In a prosthetic hand, two servos each pull a cord that closes a pair of fingers. This part turns the servo's rotation into pull.

- It mounts on an aluminium disc horn of 20 mm diameter with four M3 threads, 2.5 mm deep, on a 14 mm circle. The head of the horn's own screw, 5.6 mm wide and 2.4 mm high, stands in the middle.
- The cord, 0.8 mm thick, runs in a plane 2 mm above the horn's face. It ends in this part and must be replaceable.
- Stroke: 24 mm, within 180° of turn.
- The servo gives 0.54 N m lasting and 2.0 N m at stall. The cord needs at least 40 N lasting and may see no more than 200 N.
- Room: 7.5 mm from the horn's face, 15 mm from the axis.
- Inside a closed box, up to 50 °C. Two a hand, 60 hands a year.

The two limits on pull fix the radius: 540 / 40 = 13.5 mm at most and 2000 / 200 = 10 mm at least. A drum of 11 mm puts the cord's middle at 11.4 mm, which gives 47 N lasting and 175 N at stall. The stroke then takes 121°. That is less than one turn, so the cord never climbs on itself and a groove floor of 1.2 mm is wide enough.

It is printed solid in PETG, lying on the face that meets the horn. The groove's upper flank slopes at 45°, so it prints without support. The flanges reach 13.5 mm and the whole is 6.5 mm thick, inside the room given.

A 6 mm bore clears the horn's screw. Two M3 screws hold the spool, their heads sunk 3 mm. At stall each bears 2000 / 14 = 143 N from the torque and up to 175 / 2 = 88 N from the cord's pull, together 22 MPa on 3.5 mm of plastic. The cord enters through a 1.4 mm hole and is knotted in a 4 mm pocket that is open at the top.

The model, in build123d:

```python
"""Spool. On the servo's disc horn; the cord is knotted in a pocket."""

from build123d import *

KNOT_D = 4
SPOOL_U = 31.5
DRUM_R, FLANGE_R, SPOOL_T = 11, 13.5, 6.5
SERVO_U = 16.5
HORN_Z = 41
HORN_H = 5
HORN_PCD = 14
M3_CLEAR = 3.4

groove = SPOOL_U + SERVO_U - HORN_Z - HORN_H
rise = FLANGE_R - DRUM_R
with BuildPart() as spool:
    with BuildSketch(Plane.XZ):
        Polygon((3, 0), (FLANGE_R, 0), (FLANGE_R, 1), (DRUM_R, groove - 0.6), (DRUM_R, groove + 0.6), (FLANGE_R, groove + 0.6 + rise), (FLANGE_R, SPOOL_T), (3, SPOOL_T), align=None)
    revolve(axis=Axis.Z)
    with Locations((0, 0, SPOOL_T)):
        with PolarLocations(HORN_PCD / 2, 2):
            CounterBoreHole(M3_CLEAR / 2, 3.1, SPOOL_T - 3.5)
        with Locations((0, DRUM_R - 4)):
            Hole(KNOT_D / 2, SPOOL_T - 2)
    with Locations((0, DRUM_R, groove)):
        Cylinder(0.7, 8, rotation=(90, 0, 0), mode=Mode.SUBTRACT)

result = spool.part
```
